A conveyor's reducer and motor hang from this base.

Measure from the reducer's middle, with x toward the chain and y along the bed. The reducer is held from above by four 3/8 in bolts at x = ±38.1 and y = ±69.85 mm, through two 25.4 mm bars. The base hangs on four 1/2 in jack bolts at x = 46 and -157.2 mm, y = ±203.2 mm, each with a 26.2 mm lock nut on top. Turning them moves everything 7 mm up or 12 mm down.

Crossbars limit the base to y = ±228 mm, less 1.2 mm at one end for screw tips. A guard stands at x = 75 mm.

About 37 kg hangs below. In a jam the chain pulls up with 2,690 N at x = 105 mm, up to 1,840 N of it at one end's jack bolts. Indoors, oily, 120 a year.

This is a plate in bending: the reducer pulls near its middle and the jack bolts hold its ends. At one end 1,840 N acts 133 mm from the reducer's bolts, which makes 245 N m. A 12 mm plate, 247.2 mm wide less two holes, has 5,400 mm³ there, so the mean stress is 45 MPa. The chain side carries more than the mean, because the chain pulls 59 mm outside the nearest jack bolts.

It is S235, lasered to 247.2 x 450.4 mm and powder-coated. The outline lies 22 mm outside the jack bolts all round. That seats their lock nuts fully, and still clears the crossbars' screw tips by 2 mm and the guard by 7 mm. The corners are rounded to 6 mm.

The jack holes are 14.3 mm and the reducer's 11.1 mm, the latter drilled. The reducer's holes sit off centre because the jack bolts lie mostly to one side of it.

The part in build123d (millimetres):

```python
"""Drive base. The origin lies over the reducer's middle."""

from build123d import *

INCH = 25.4
BETWEEN_RAILS = 27.5 * INCH
WEB_X = BETWEEN_RAILS / 2
BOLT_HOLE = 11.1
JACK_HOLE = 14.3
REDUCER_X = WEB_X - 143
MOUNT_ACROSS = 3 * INCH
MOUNT_ALONG = 5.5 * INCH
MOUNT_HOLES = [(i * MOUNT_ACROSS / 2, k * MOUNT_ALONG / 2) for k in (-1, 1) for i in (-1, 1)]
HANGER_SPREAD = 16 * INCH
JACK_X, JACK_SPREAD = REDUCER_X + 46, 8 * INCH
JACK_XS = (JACK_X, JACK_X - JACK_SPREAD)
BASE_T, BASE_MARGIN, BASE_CORNER_R = 12, 22, 6  # it bears the chain's overhung pull

with BuildPart() as base:
    with BuildSketch():
        with Locations((sum(JACK_XS) / 2 - REDUCER_X, 0)):
            RectangleRounded(JACK_SPREAD + 2 * BASE_MARGIN, HANGER_SPREAD + 2 * BASE_MARGIN, BASE_CORNER_R)
            with GridLocations(JACK_SPREAD, HANGER_SPREAD, 2, 2):
                Circle(JACK_HOLE / 2, mode=Mode.SUBTRACT)
        with Locations(*MOUNT_HOLES):
            Circle(BOLT_HOLE / 2, mode=Mode.SUBTRACT)
    extrude(amount=BASE_T)

result = base.part
```
